Cool a 6 W controller on a server card. The air is at up to 55 °C and 1.5 m/s, and may come from any side. Put x = y = 0 at the chip's centre and z = 0 on the board.

The chip's lid is 24 x 24 mm; with its thermal pad it reaches z = 2.4. Nothing may stand above z = 14.47. Metal port housings end at x = -38.7, coils 6.1 mm tall begin at x = 57.5, and the board's edges are at y = -27.3 and 28.9. Other parts under the cooler stay below z = 2.

Two sprung pins hold it down, at (-32.2, 20) and (27.8, -20), through 3 mm board holes. Each presses with 10 N. Their springs are 4.4 mm across and their heads 5 mm, with the underside of the head at z = 10.6.

Keep it under 50 g. We build 200,000 a year.

Air from any side rules out straight fins, so the sink carries round pins. Copper would weigh 114 g in this shape; aluminium 1050 weighs 35 g and forges readily. The volume pays for the dies.

The base is 70 x 50 x 2 mm. On it stand 239 pins at 3.75 mm pitch, 9.3 mm high, tapering from 2.1 to 1.55 mm so that they leave the die. Their tops reach z = 13.7. Pins and open base give about 15,400 mm². At a cautious 30 W/m²K the rise is 6 / (30 x 0.0154) = 13 K.

Four pins are left out at each hold-down hole, which leaves 0.7 mm between spring and nearest pin. The base is centred between the holes, 2.2 mm off the chip, and still covers the whole lid.

After forging, the chip face is skimmed flat and the two 3 mm holes are drilled. The finish is black anodising.

The part in CadQuery (millimetres):

```python
"""Heat sink. With stock under its base and undrilled, it is the forging.

The origin is the middle of the finished chip face, at (-2.2, 0, 2.4) in the brief's coordinates.
"""

import cadquery as cq

SINK_L = 70
SINK_W = 50
SINK_BASE = 2
SINK_R = 0.8
SINK_DRAFT = 3
FIN_COUNT, FIN_PITCH, FIN_H, FIN_ROOT_D, FIN_TIP_D = (19, 13), 3.75, 9.3, 2.1, 1.55
PUSH_OFFSETS, PUSH_HOLE = [(-30, 20), (30, -20)], 3
stock = 0
drilled = True

columns, rows = FIN_COUNT
fins = [((i - (columns - 1) / 2) * FIN_PITCH, (j - (rows - 1) / 2) * FIN_PITCH) for i in range(columns) for j in range(rows)
        if not (i < 2 and j >= rows - 2 or i >= columns - 2 and j < 2)]  # four give way to each push pin

base_top = cq.Workplane("XY", origin=(0, 0, SINK_BASE))
outline = cq.Sketch().rect(SINK_L, SINK_W).vertices().fillet(SINK_R)
fin = cq.Solid.makeCone(FIN_ROOT_D / 2, FIN_TIP_D / 2, FIN_H)

sink = (
    base_top.placeSketch(outline)
    .extrude(-SINK_BASE - stock, taper=SINK_DRAFT)
    .union(base_top.pushPoints(fins).eachpoint(lambda loc: fin.moved(loc), True))
)
if drilled:
    sink = sink.copyWorkplane(base_top).pushPoints(PUSH_OFFSETS).hole(PUSH_HOLE)

result = sink
```
